This is the upper half of the carrying handle of a bait boat, which spans the open hopper. One hand lifts the loaded boat by it, 66 N at the middle, often wet. Take the datum midway along, level with the floors of the two deck recesses that hold its ends. The recesses are 34.6 mm wide and 8.5 mm deep; their floors run from 134 to 160.3 mm fore and aft of the datum. Each has 2.3 mm holes, 8 mm deep, on the centreline at 142 and 153 mm. From 137 mm forward, the deck's surface falls away at 14°. A lower shell closes the grip from below at datum height. It is 22 mm wide over the middle 118 mm, widens to 32 mm at 110 mm from the datum, and is screwed up into this part at 40 mm either side. Yearly need: 5,000.

I injection mould it in 30% glass-filled nylon, open toward the seam, with 2.2 mm walls and cross ribs of 1.2 mm. Gated at one foot, it fills lengthwise, so the fibres lie along the bending.

The moment is at most 66 × 284 / 4 = 4.7 N m between the inner screws. This half alone has a section modulus of about 100 mm³ at the middle, so it sees some 47 MPa without any help from the lower shell.

The grip is an arch 22 mm wide and 11 mm high. It flares to feet 34 mm wide and 8.5 mm high, which fill the recesses flush with the deck; the fore foot is cut to the 14° slope and stands 0.8 mm proud of it. Two 2.9 mm screws go down through each foot, with their heads sunk onto a 2 mm floor. The inner one takes most of the lift, and more as the foot pries on its outer end; both have about 7.5 mm of thread in the deck. Two bosses at 40 mm take the lower shell's screws.

CAD program (build123d, mm):

```python
"""Handle."""

import functools
import math
from build123d import *

WALL = 2.0  # floor under the foot screws' heads
DRAFT = 0.5  # bosses, ribs and cored holes
PILOT_D, CLEAR_D, HEAD_ROOM_D, BOSS_D = 2.3, 3.4, 6.4, 6.2
PILOT_DEPTH = 9
RIM = [(0, 265), (156, 265), (170, -78), (137, -179), (84, -224), (0, -265)]
FACET_LEANS = (17, 42, 11, 25, 30)  # stern panel, ledge, cheek, lens facet, nose facet
RIM_Z, BAND_Z, BAND_LEAN = 155, 166, 1.5
RIDGE_X, RIDGE_Y, RIDGE_Z, AFT_DECK_Z = 123, -103, 229, 214.5
NOSE_Z = 199
HANDLE_Y, HANDLE_HALF, HANDLE_WALL = 34, 160, 2.2
GRIP_R, GRIP_HALF, FLARE_HALF, BELLY_HALF, RING = 11, 59, 130, 110, (2, 0.6)
CREST, CREST_END = (5.5, 1.6), 118  # half width and height of the ridge on each neck
FOOT_HALF, FOOT_H, FOOT_R = 17, 8.5, 2
HANDLE_BOSS_D = 9.6
FOOT_SCREWS = (142, 153)
GRIP_SCREW = 40
HANDLE_RIBS = (0, 20, 59, 80, 100, 120, 134)
SIDES = (1, -1)  # aft, fore
STRETCHES = list(zip(RIM, RIM[1:]))


def tan(angle):
    return math.tan(math.radians(angle))


def facet(a, b, c, inside=(0, 0, RIM_Z)):
    """The plane through three corners, facing away from inside."""
    a, b, c = map(Vector, (a, b, c))
    normal = (b - a).cross(c - a).normalized()
    return Plane(a, z_dir=normal if normal.dot(a - Vector(inside)) > 0 else -normal)


def leaning(a, b, z, lean, inset=0.0):
    """The plane over the level line a to b that faces to its left and leans back by lean."""
    a, b = Vector(*a, z), Vector(*b, z)
    out = Vector(0, 0, 1).cross(b - a).normalized()
    return Plane(a - out * inset, x_dir=a - b, z_dir=out + Vector(0, 0, tan(lean)))


def corner(a, b, c):
    """Where three planes meet."""
    n, d = [p.z_dir for p in (a, b, c)], [p.z_dir.dot(p.origin) for p in (a, b, c)]
    return (n[1].cross(n[2]) * d[0] + n[2].cross(n[0]) * d[1] + n[0].cross(n[1]) * d[2]) / n[0].dot(n[1].cross(n[2]))


def flip(v):
    return Vector(-v.X, v.Y, v.Z)


def level(z):
    return Plane.XY.offset(z)


def across(y):
    return Plane((0, y, 0), x_dir=(1, 0, 0), z_dir=(0, 1, 0))


def post(d, height, draft=DRAFT):
    """A drafted pin from z = 0, up or down, that starts d across and widens."""
    return Solid.make_cone(d / 2, d / 2 + abs(height) * tan(draft), abs(height), Plane.XY if height > 0 else Plane.YX)


def pilot(depth):
    return post(PILOT_D, depth, -DRAFT)


def pad(width, length, radius, height, draft):
    """A rounded block from z = 0, up or down, that starts at the given size and widens."""
    with BuildPart() as block:
        for z in (0, height):
            more = abs(z) * tan(draft)
            with BuildSketch(level(z)):
                RectangleRounded(width + 2 * more, length + 2 * more, radius + more)
        loft(ruled=True)
    return block.part


def rib(width, length, height):
    """A drafted rib from its free edge at z = 0 to its root."""
    with BuildPart() as block:
        with BuildSketch():
            Rectangle(width, length)
        extrude(amount=height, taper=-DRAFT)
    return block.part


STERN, LEDGE, CHEEK, LENS_FACET, NOSE = (leaning(a, b, BAND_Z, lean, (BAND_Z - RIM_Z) * tan(BAND_LEAN)) for (a, b), lean in zip(STRETCHES, FACET_LEANS))
RIDGE, NOSE_TOP = Vector(RIDGE_X, RIDGE_Y, RIDGE_Z), corner(NOSE, Plane.YZ, level(NOSE_Z))
TOP = facet(RIDGE, flip(RIDGE), corner(STERN, Plane.YZ, level(AFT_DECK_Z)))
FOREDECK = facet(RIDGE, flip(RIDGE), NOSE_TOP)


def on(plane, x=None, y=None, z=None):
    """The point of a plane that has the two given coordinates."""
    return corner(plane, *(cut for cut, v in ((Plane.YZ.offset(x or 0), x), (across(y or 0), y), (level(z or 0), z)) if v is not None))


HANDLE = Plane(on(TOP, 0, HANDLE_Y) - TOP.z_dir * FOOT_H, x_dir=(1, 0, 0), z_dir=TOP.z_dir)


def local(frame, plane):
    """A plane as seen in a piece's own frame."""
    origin = frame.to_local_coords(plane.origin)
    return Plane(origin, z_dir=frame.to_local_coords(plane.origin + plane.z_dir) - origin)


FOOT_SCREW_AT = [(0, s * y) for y in FOOT_SCREWS for s in SIDES]


def arch(y, half, high, radius):
    """A section of the handle that stands on the seam, or hangs from it."""
    lean = abs(high) * tan(2)
    with BuildSketch(Plane.XZ.offset(-y)) as section:
        Polygon(*[(-half, 0), (half, 0), (half - lean, high), (lean - half, high)][::1 if high > 0 else -1], align=None)
        fillet([v for v in section.vertices() if abs(v.Y) > 0.01], radius)
    return section.sketch


def ease(y, start, end):
    t = min(max((y - start) / (end - start), 0), 1)
    return t * t * (3 - 2 * t)


def handle_row(y, lower, inset):
    """Half width, height and corner radius at y."""
    flare = ease(y, GRIP_HALF, FLARE_HALF)
    half = GRIP_R + (FOOT_HALF - GRIP_R) * flare - inset
    if lower:
        deep = GRIP_R - (GRIP_R - 1.6) * ease(y, GRIP_HALF + 4, BELLY_HALF) - inset
        return half, -deep, deep - 0.5
    high = GRIP_R + (FOOT_H - GRIP_R) * flare - inset
    return half, high, max(GRIP_R - 0.5 + (FOOT_R - GRIP_R + 0.5) * flare - inset, 0.8)


def handle_body(lower, inset, flare_end, end):
    with BuildPart() as body:
        extrude(arch(0, *handle_row(0, lower, inset)), GRIP_HALF, dir=(0, 1, 0))
        stations = [GRIP_HALF + (flare_end - GRIP_HALF) * k / 8 for k in range(9)]
        loft([arch(y, *handle_row(y, lower, inset)) for y in stations])
        if end > flare_end:
            extrude(arch(flare_end, *handle_row(flare_end, lower, inset)), end - flare_end, dir=(0, 1, 0))
        if not inset:
            half, high, radius = handle_row(0, lower, -RING[1])
            extrude(arch(GRIP_HALF - RING[0] - 1, half, high, radius), RING[0], dir=(0, 1, 0))
        mirror(about=Plane.XZ)
    return body.part


def crest():
    """The ridge on the aft neck, which runs out toward the foot."""
    with BuildPart() as ridge:
        for y, high in ((GRIP_HALF - 1.5, CREST[1]), ((GRIP_HALF + CREST_END) / 2, CREST[1] / 2), (CREST_END, -0.2)):
            top = handle_row(y, False, 0)[1]
            with BuildSketch(Plane.XZ.offset(-y)):
                Polygon((-CREST[0], top - 1.8), (CREST[0], top - 1.8), (0, top + high), align=None)
        loft()
    return ridge.part


@functools.cache
def make_handle():
    nose = local(HANDLE, FOREDECK)
    with BuildPart() as room:
        add(handle_body(False, HANDLE_WALL, FLARE_HALF, HANDLE_HALF - HANDLE_WALL))
        split(bisect_by=nose.offset(0.8 - HANDLE_WALL), keep=Keep.BOTTOM)
        with Locations(*((0, s * y, 0) for y in HANDLE_RIBS for s in SIDES if y or s > 0)):
            add(rib(40, 1.2, GRIP_R), mode=Mode.SUBTRACT)
        with Locations(*FOOT_SCREW_AT):
            add(post(HANDLE_BOSS_D + 1.8, GRIP_R), mode=Mode.SUBTRACT)
        with Locations(*((0, s * GRIP_SCREW) for s in SIDES)):
            add(post(BOSS_D, GRIP_R), mode=Mode.SUBTRACT)
    with BuildPart() as handle:
        add([handle_body(False, 0, FLARE_HALF, HANDLE_HALF), crest(), crest().mirror(Plane.XZ)])
        add(pad(2 * FOOT_HALF + 0.4, 2 * HANDLE_HALF - 0.01, 4, GRIP_R + 2, -1.5), mode=Mode.INTERSECT)
        split(bisect_by=nose.offset(0.8), keep=Keep.BOTTOM)  # the fore foot follows the foredeck
        add(room.part, mode=Mode.SUBTRACT)
        with Locations(*((*at, WALL) for at in FOOT_SCREW_AT)):
            add(post(HEAD_ROOM_D, GRIP_R, 1), mode=Mode.SUBTRACT)
            Cylinder(CLEAR_D / 2, 3 * WALL, mode=Mode.SUBTRACT)
        with Locations(*((0, s * GRIP_SCREW) for s in SIDES)):
            add(pilot(PILOT_DEPTH), mode=Mode.SUBTRACT)
    return handle.part


result = make_handle()
```
